One landing leg of a drone is held to the hub by this part alone. It lies under a 2.28 mm hub plate and is fixed to a block above it with M3 threads in two rows, 33 mm apart across. The datum is the inner row; the other is 35 mm outward. The leg's mount hangs below, with M4 threads 38 mm apart across, in rows 10.4 and 42.4 mm inward. Their screws go in from above, and the heads, 2.2 mm high, lie in 8.5 mm holes of the hub plate. On landing, the skid, 175 mm outward and 438 mm down, takes 179 N upward and 89 N outward together. Outdoor use; 400 a year.

The two forces add up: 179 N × 185 mm + 89 N × 438 mm = 72 N m at the mount's outer row. There the plate is about 63 mm wide, less two 4.5 mm holes. In 7.94 mm (5/16 in) 6061-T6 plate that gives 127 MPa, about half of yield. Half the thickness would give four times the stress and fail.

The outline is widest near the inner block screws, where the moment passes into the block, and narrows both ways. Between the two block rows the moment falls away. From 30 mm outward of the datum only a seventh is left, so I mill the tip down to 3.42 mm from below to save mass.

Outline and window are laser-cut, the screw holes drilled, and the plate is anodised.

The model, in CadQuery:

```python
"""Leg plate. x runs outward from the hub's centre, so the inner row of block screws, the brief's datum, is at x = 152; z = 0 is the underside."""

import math
import cadquery as cq

FOLD_R = 200  # centre to fold pivot
ARM_Z = 485  # height of the arm axes
SKID_X = 327  # half the track
LEG_ANGLE = 25
M3_CLEAR, M4_CLEAR = 3.4, 4.5
LOWER_T = 2.28
HUB_GAP = 48
FOOT_T = 3.42  # thickness left at the milled tip
JOINT_W = 44
BLOCK_SCREW_X = (-48, -13)
BLOCK_SCREW_Y = 16.5
LEG_PLATE_T = 7.94
LEG_PLATE = [(102, 25, 4), (151, 33, 20), (191, 22, 4)]
LEG_PLATE_WINDOW = [(110, 12, 3), (134, 7, 3)]
LEG_PLATE_TIP = 182  # from here outward it carries little, and is milled down to FOOT_T
MOUNT_SCREW_X = (17, -15)
MOUNT_SCREW_Y = 19
CAP_L, CAP_MOUTH_D, CAP_END_D, CAP_EDGE_R = 28, 28, 34, 2
LOWER_TOP = ARM_Z - HUB_GAP / 2
LOWER_Z = LOWER_TOP - LOWER_T
CAP_SLOPE = math.atan((CAP_END_D - CAP_MOUTH_D) / 2 / CAP_L)
SKID_Z = CAP_END_D / 2 - CAP_EDGE_R * (math.tan(math.pi / 4 + CAP_SLOPE / 2) - 1)
LEG_PLATE_Z = LOWER_Z - LEG_PLATE_T
LEG_SPAN = (LEG_PLATE_Z - SKID_Z) / math.cos(math.radians(LEG_ANGLE))
MOUNT_X = SKID_X - LEG_SPAN * math.sin(math.radians(LEG_ANGLE))
SIDES = (1, -1)


def mirrored(corners):
    """Half an outline and its mirror image about the sketch's x axis."""
    return [*corners, *[(x, -y, *r) for x, y, *r in reversed(corners)]]


def rounded(corners, thickness):
    """A plate with its outline through corners (x, y, corner radius)."""
    body = cq.Workplane("XY").polyline([c[:2] for c in corners]).close().extrude(thickness)
    for x, y, r in corners:
        body = body.edges(cq.selectors.NearestToPointSelector((x, y, thickness / 2))).fillet(r)
    return body


MOUNT_SCREWS = [(MOUNT_X + x, side * MOUNT_SCREW_Y) for x in MOUNT_SCREW_X for side in SIDES]
BLOCK_SCREWS = [(FOLD_R + x, side * BLOCK_SCREW_Y) for x in BLOCK_SCREW_X for side in SIDES]
LEG_PLATE_HOLES = [(M3_CLEAR, BLOCK_SCREWS), (M4_CLEAR, MOUNT_SCREWS)]


def leg_plate_blank():
    window = rounded(mirrored(LEG_PLATE_WINDOW), LEG_PLATE_T)
    return rounded(mirrored(LEG_PLATE), LEG_PLATE_T).cut(window)


plate = leg_plate_blank().cut(
    cq.Workplane("XY", origin=(LEG_PLATE_TIP, 0, 0))
    .box(JOINT_W, 2 * JOINT_W, LEG_PLATE_T - FOOT_T, centered=(False, True, False))
)
for hole, places in LEG_PLATE_HOLES:
    plate = (
        plate.copyWorkplane(cq.Workplane("XY", origin=(0, 0, LEG_PLATE_T)))
        .pushPoints(places)
        .hole(hole)
    )

result = plate
```
